Both ends of a 2 m folding rule are butted against masonry all day and dropped on site, and this part keeps them from wearing, its outer face being the end of the scale, x = 0. It goes on a painted beech slat, 16 mm wide and 3 mm thick, which may be cut back or recessed to suit, but nothing may stand out from the slat's faces or edges, because the other slats fold closely past them. Millimetre ticks start at x = 3 on both edges of both faces and must stay readable; they reach 3 mm in from the edge, and 3.8 mm at x = 5, and the part should end before x = 6. It must not work loose in damp or with knocks, and 400,000 a year are needed.

Wear and knocks ask for metal, and flush fitting asks for it thin: 0.3 mm DC01 strip, stamped, bent to a U round the slat's end and nickel-plated. The end wall is 0.3 mm thick, so the wood is cut back by that much and the outer face stays at zero.

A full-width band protects the corners but stops at 2.2 mm, short of the first tick. Beyond it only a tongue continues on each face, 9.5 mm wide at its root and tapering to 5 mm at about x = 5. That passes between the ticks, which leave 10 mm free at x = 3 and 8.4 mm at x = 5. The flanks of a matching recess hold the cap sideways.

Glue or pins would add work, so the tongue's last 0.6 mm is staked into a groove in the wood, 30° off vertical, and hooks the cap on. The inside bend radius is 0.3 mm, one sheet thickness, which soft DC01 takes.

The model, in OpenSCAD:

```openscad
/*
End cap. The end of the scale is x = 0; the cap is symmetric about the slat's middle plane, z = 0.
*/

$fn = 96;
eps = 0.01;

WIDTH = 16;
THICK = 3;
SHEET = 0.3;  // thickness of the strip
CORNER_R = 0.4;  // of punched outlines
CAP_BEND_R = 0.3;  // the wood's edge is broken by as much
BAND = 2.2;  // its reach at the slat's edges
TONGUE_REACH = 5;
TONGUE_ROOT_W = 9.5;
TONGUE_TIP_W = 5;
RECESS_REACH = 5.3;
// the tongue's tip is staked into a V-groove
HOOK_X = 4.4;
HOOK_L = 0.6;
HOOK_LEAN = 30;
TONGUE_FLAT = HOOK_X + HOOK_L + SHEET / 2;  // its reach before staking

staked = true;

// Points of the arc of radius r that rounds corner p between its neighbours a and b.
function corner_arc(a, p, b, r) =
    let (
        u = (a - p) / norm(a - p),
        v = (b - p) / norm(b - p),
        h = acos(u * v) / 2,
        c = p + (u + v) / norm(u + v) * r / sin(h),
        start = p + u * r / tan(h) - c,
        from = atan2(start.y, start.x),
        sweep = -sign(cross(u, v)) * (180 - 2 * h),
        n = ceil($fn * abs(sweep) / 360)
    )
    [for (i = [0 : n]) c + r * [cos(from + sweep * i / n), sin(from + sweep * i / n)]];

function xy(p) = [p.x, p.y];

// The same points in reverse order, with y negated.
function mirrored(points) =
    [for (i = [len(points) - 1 : -1 : 0]) [points[i].x, -points[i].y, points[i].z]];

// Polygon of [x, y, corner radius] points.
module rounded_polygon(points) {
    n = len(points);
    polygon([
        for (i = [0 : n - 1])
            each points[i].z == 0
                ? [xy(points[i])]
                : corner_arc(xy(points[(i + n - 1) % n]), xy(points[i]),
                             xy(points[(i + 1) % n]), points[i].z)
    ]);
}

// One side of the cap in plan, from the end of the scale to where the tongue's flank has that reach.
function cap_side(reach) =
    let (taper = (TONGUE_ROOT_W - TONGUE_TIP_W) / 2 / (TONGUE_REACH - BAND))
    [
        [-eps, WIDTH / 2, 0],
        [BAND, WIDTH / 2, CORNER_R],
        [BAND, TONGUE_ROOT_W / 2, CORNER_R],
        [reach, TONGUE_ROOT_W / 2 - taper * (reach - BAND), 0]
    ];

half = THICK / 2 - SHEET;
inside_r = CAP_BEND_R;
outside_r = CAP_BEND_R + SHEET;

tip = [HOOK_X + HOOK_L * sin(HOOK_LEAN), half - HOOK_L * cos(HOOK_LEAN), 0];
leg = staked
    ? [
        [HOOK_X, half, inside_r],
        tip,
        tip + SHEET * [cos(HOOK_LEAN), sin(HOOK_LEAN), 0],
        [HOOK_X + SHEET * tan((90 - HOOK_LEAN) / 2), THICK / 2, outside_r]
    ]
    : [[TONGUE_FLAT, half, 0], [TONGUE_FLAT, THICK / 2, 0]];

// upper half of the bent sheet
upper = concat([[SHEET, half, inside_r]], leg, [[0, THICK / 2, outside_r]]);

module cap() {
    rotate([90, 0, 0])
        linear_extrude(height = WIDTH + 2 * eps, center = true)
            rounded_polygon(concat(upper, mirrored(upper)));
}

module outline() {
    side = cap_side(RECESS_REACH);
    linear_extrude(height = 2 * THICK, center = true)
        rounded_polygon(concat(side, mirrored(side)));
}

intersection() {
    cap();
    outline();
}
```
